- The part holds an 80 x 80 x 25 fan and the plastic front to a two-part steel case.
- Datum: x from the case's front edge, y from its centre (left positive, seen from the front), z from its underside.
- The fan blows rearward; its outlet face is at x 11, centred at z 42. Holes are 71.5 square, the bore 76.4, the hub 35, with four 3 mm struts on the diagonals. M3 countersunk screws enter from behind and run through the fan into the front.
- The case is 101 x 82 inside. M3 screws come through its walls at x 6.5: right z 11 and 60, left z 7 and 77. The lower screw of each pair is in the lower half.
- Room: x 1.3 (ribs of the front) to 13 (circuit boards). From x 12.4, lips of the lower half, 1 thick, lie against the side walls.
- Two leads of 2.8 diameter pass at y −43, z 14 and 17. Loose leads behind must not reach the blades.
- Load: 200 N forward, through the four fan screws.
- Air: 9 l/s. Yearly need: 50,000.

With 2 mm between fan and boards, the part has to be thin there. I use a channel of 1.5 mm galvanised steel S250GD, stamped, its plate at x 11 to 12.5 and its flanges running forward beside the fan to x 1.5. The fan screws are countersunk into the rear face, so nothing stands toward the boards.

Four drawn M3 collars in the flanges take the wall screws, two from each half, so the bracket also ties the case at the front.

Behind the blades, 68 holes 5 mm square, with 1.5 mm webs, fill a ring out to a radius of 37.5. Two rings of slots 9.5 wide would leave about 3,000 mm² open, but would not keep the leads out: the blades turn 6.5 mm in front of the rear face, and a loop of 15 mm radius needs only 25 mm of a slot's length to go that deep. Into a square hole it dips 0.4, even along the diagonal. About 1,540 mm² stays open clear of the fan's hub and struts, which costs some 23 Pa at 9 l/s; the fan gives up to 170.

A notch 6 wide, up to z 19, passes the leads beside the fan. It also cuts the lower right fan screw off from its flange. Even if the four screws share the load evenly, this one's 50 N has to go round through the neck between the notch and the nearest hole, 11.9 wide and 11.9 from the screw. In 1 mm sheet that would make 50 × 11.9 × 6 / (11.9 × 1²) = 300 MPa, and ordinary galvanised steel yields at about 250. So the sheet is 1.5 thick, in S250GD, which yields at 250 or more. That brings the neck to 133 MPa, so this screw can take up to 90 N before the neck yields. It leaves 0.5 to the boards, and the bends, rounded to 2.5 outside, still clear the case's lips.

The model, in CadQuery:

```python
"""Fan bracket."""

import cadquery as cq

WIDTH = 103
HEIGHT = 84
CASE_SHEET = 1
SHEET, BEND_R = 1.5, 1  # S250GD; 1 mm would yield at the neck beside the lead notch
LEFT, RIGHT = 1, -1
CORNER_R = 0.5
FRONT_SCREW_X = 6.5
FRONT_SCREWS = [(RIGHT, FRONT_SCREW_X, 11), (RIGHT, FRONT_SCREW_X, 60), (LEFT, FRONT_SCREW_X, 7), (LEFT, FRONT_SCREW_X, 77)]
M3 = 3
HEAD_D, SUNK_HOLE = 5.6, 4.2
COLLAR_HIGH = 1.1
PANEL_WIDE, PLATE_WIDE, PANEL_HIGH, FLANGE_HIGH = WIDTH - 2 * CASE_SHEET, 94.6, 81.8, 79.6
BRACKET_X = 12.5
BRACKET_DEEP = 11
LEAD_NOTCH_Y, LEAD_NOTCH_WIDE, LEAD_NOTCH_HIGH = -43, 6, 19
GUARD_RING, GUARD_HOLE, GUARD_WEB = (17, 37.5), 5, 1.5  # square holes behind the fan; they keep the leads out of its blades
FAN_PITCH = 71.5
ON_END = (True, True, False)


def on_wall(side, x, z, y):
    """Workplane on a side wall, its normal inward."""
    return cq.Workplane(cq.Plane(origin=(x, side * y, z), xDir=(1, 0, 0), normal=(0, -side, 0)))


def trough(wide, deep, radius):
    """Block along x with its two lower long edges rounded."""
    return (
        cq.Workplane("XY")
        .box(FLANGE_HIGH, wide, deep, centered=ON_END)
        .edges("|X and <Z")
        .fillet(radius)
    )


def channel(wide, deep):
    inside = trough(wide - 2 * SHEET, deep, BEND_R).translate((0, 0, SHEET))
    return trough(wide, deep, BEND_R + SHEET).cut(inside)


def round_corners(sheet):
    return (
        sheet.edges()
        .filter(lambda edge: edge.geomType() == "LINE" and abs(edge.Length() - SHEET) < 0.01)
        .fillet(CORNER_R)
    )


def panel(deep, screws, face_x):
    """An upright channel, drawn lying: x along the case's height, z from its rear face forward."""
    plate = cq.Workplane("XY").box(PANEL_HIGH, PLATE_WIDE, SHEET, centered=ON_END)
    part = round_corners(channel(PANEL_WIDE, deep).union(plate))
    for side, x, z in screws:
        wall = on_wall(side, z - HEIGHT / 2, face_x - x, PANEL_WIDE / 2)
        collar = wall.circle((M3 + SHEET) / 2).extrude(SHEET + COLLAR_HIGH)
        bore = wall.circle(M3 / 2).extrude(SHEET + COLLAR_HIGH)
        part = part.union(collar).cut(bore)
    return part


def guard_holes():
    """Whole holes within the ring's outer radius, none centred behind the hub."""
    inner, outer = GUARD_RING
    half = GUARD_HOLE / 2
    rows = [k * (GUARD_HOLE + GUARD_WEB) for k in range(-5, 6)]
    places = [
        (x, y)
        for x in rows
        for y in rows
        if x**2 + y**2 > inner**2 and (abs(x) + half) ** 2 + (abs(y) + half) ** 2 < outer**2
    ]
    return (
        cq.Workplane("XY")
        .pushPoints(places)
        .rect(GUARD_HOLE, GUARD_HOLE)
        .extrude(SHEET)
        .edges("|Z")
        .fillet(CORNER_R)
    )


lead_notch = (
    cq.Workplane("XY")
    .center(-HEIGHT / 2, LEAD_NOTCH_Y)
    .rect(2 * LEAD_NOTCH_HIGH, LEAD_NOTCH_WIDE)
    .extrude(SHEET)
    .edges("|Z")
    .fillet(2)
)

bracket = (
    panel(BRACKET_DEEP, FRONT_SCREWS, BRACKET_X)
    .cut(guard_holes())
    .cut(lead_notch)
    .faces("<Z")
    .workplane(origin=(0, 0, 0))
    .rarray(FAN_PITCH, FAN_PITCH, 2, 2)
    .cskHole(SUNK_HOLE, HEAD_D, 90, depth=SHEET + 0.1)
)

result = bracket
```
